A robot's drive sprocket is a 4 mm toothed plate on a hub, and this part presses the plate against the hub from outside and supports the track's outer half. From the track's middle plane, the plate's outer face lies at 2 mm. The hub's pilot, 25.96 mm across, reaches out to 8 mm, and the hub has four M4 threads on a 38 mm circle. The links' rail runs 17 to 19 mm out, at a radius of 38 mm. Guide horns pass 3.35 to 6.45 mm out and reach in to a radius of 28 mm. A fixed bearing cup, 22 mm across, sits on the axis from 15 mm outward, and a bracket stands at 29 mm. The track pulls with up to 211 N. Yearly need is 200, for use in grit.

Two jobs set the shape: a stiff boss to clamp the plate, and a rim under the rail. Both are round, so the part is turned from 6061-T6 bar, bored in the same chucking, and drilled in a jig.

The boss is 48 mm across and 15 mm long. Its 24 mm radius leaves 4 mm to the tips of the horns, and still 2.75 mm of metal outside the screw holes. A disc 5 mm wide and 76 mm across follows, from 17 to 22 mm out, just where the rail runs.

The bore is 26 mm right through. It centres on the last 6 mm of the hub's pilot, and further out it turns round the fixed cup with 2 mm to spare. Four 4.5 mm holes take long M4 screws into the hub. Their heads lie on the outer face, where the 7 mm to the bracket leaves room for them.

The part in build123d (millimetres):

```python
"""Sprocket cheek. z = 0 is the face against the plate, 2 mm out from the track's middle plane, and z points outward."""

from build123d import *

CLEAR = {3: 3.4, 4: 4.5, 5: 5.5, 6: 6.6, 8: 9}  # clearance holes
DRUM_D, DRUM_W, DRUM_DISC = 76, 44, 5
SPROCKET_T = 4
SPROCKET_CORE_D = 48
SPROCKET_PILOT_D = 26
SPROCKET_CIRCLE = 38
CHEEK_L = (DRUM_W - SPROCKET_T) / 2
CHEEK, CHEEK_BORE = [(SPROCKET_CORE_D, 0, CHEEK_L - DRUM_DISC, 0.3), (DRUM_D, CHEEK_L - DRUM_DISC, CHEEK_L, 0.5)], [(SPROCKET_PILOT_D, 0, CHEEK_L, 0.5)]


def contour(steps, bore=False):
    """Radius and z along a stepped round face, with its proud corners chamfered."""
    sense, points = -1 if bore else 1, []
    for k, (d, start, end, edge) in enumerate(steps):
        first, last = (edge and (not 0 <= j < len(steps) or sense * (d - steps[j][0]) > 2 * edge) for j in (k - 1, k + 1))
        points += [(d / 2 - sense * edge, start), (d / 2, start + edge)] if first else [(d / 2, start)]
        points += [(d / 2, end - edge), (d / 2 - sense * edge, end)] if last else [(d / 2, end)]
    return points


def turned(outside, bore=None):
    inner = contour(bore, True) if bore else [(0, outside[0][1]), (0, outside[-1][2])]
    with BuildSketch(Plane.XZ) as half:
        Polygon(*contour(outside), *inner[::-1], align=None)
    return half.sketch


with BuildPart() as cheek:
    revolve(turned(CHEEK, CHEEK_BORE), Axis.Z)
    with PolarLocations(SPROCKET_CIRCLE / 2, 4, 45):
        Hole(CLEAR[4] / 2)

result = cheek.part
```
